- Purpose: a replaceable guide between a press's steel ram and the screws that take up its play. Its drag also holds the ram up.
- Datum: the ram's front face, 19 mm wide, sliding in a channel 19.1 mm wide and 68 mm high.
- The channel's front edge is 2.5 mm from the datum. The cover there is recessed to suit this part, its floor 4.5 mm from the datum.
- Two M6 screw tips push from behind, on the centre line and 24 mm apart.
- Force: up to 2.2 kN, with slow sliding and some oil.
- The recess is milled, so sharp corners won't fit it.
- One per press, 2,000 a year.

It only has to be flat, hard-wearing and easy to replace, so it is a plain piece of C45 steel, laser cut, tumbled and blackened.

- Thickness is 4 mm. That puts 1.5 mm of its edge inside the cover's recess, which stops it from travelling with the ram, and leaves 0.5 mm behind it for adjustment.
- Width is 18 mm, which clears the 19.1 mm channel and covers nearly all of the ram's face.
- Length is 44 mm, so it runs 10 mm past each screw's centre. Spread over the whole face, 2.2 kN is 2.8 MPa.
- The corners have a 4 mm radius, to follow a milled recess.

It has no spring behind it, so the drag falls as it wears and the screws must be reset.

The part in CadQuery (millimetres):

```python
"""Wear plate."""

import cadquery as cq

GIB_W = 18
GIB_L = 44
GIB_T = 4
GIB_R = 4

result = (
    cq.Workplane("XY")
    .rect(GIB_W, GIB_L)
    .extrude(GIB_T)
    .edges("|Z")
    .fillet(GIB_R)
)
```
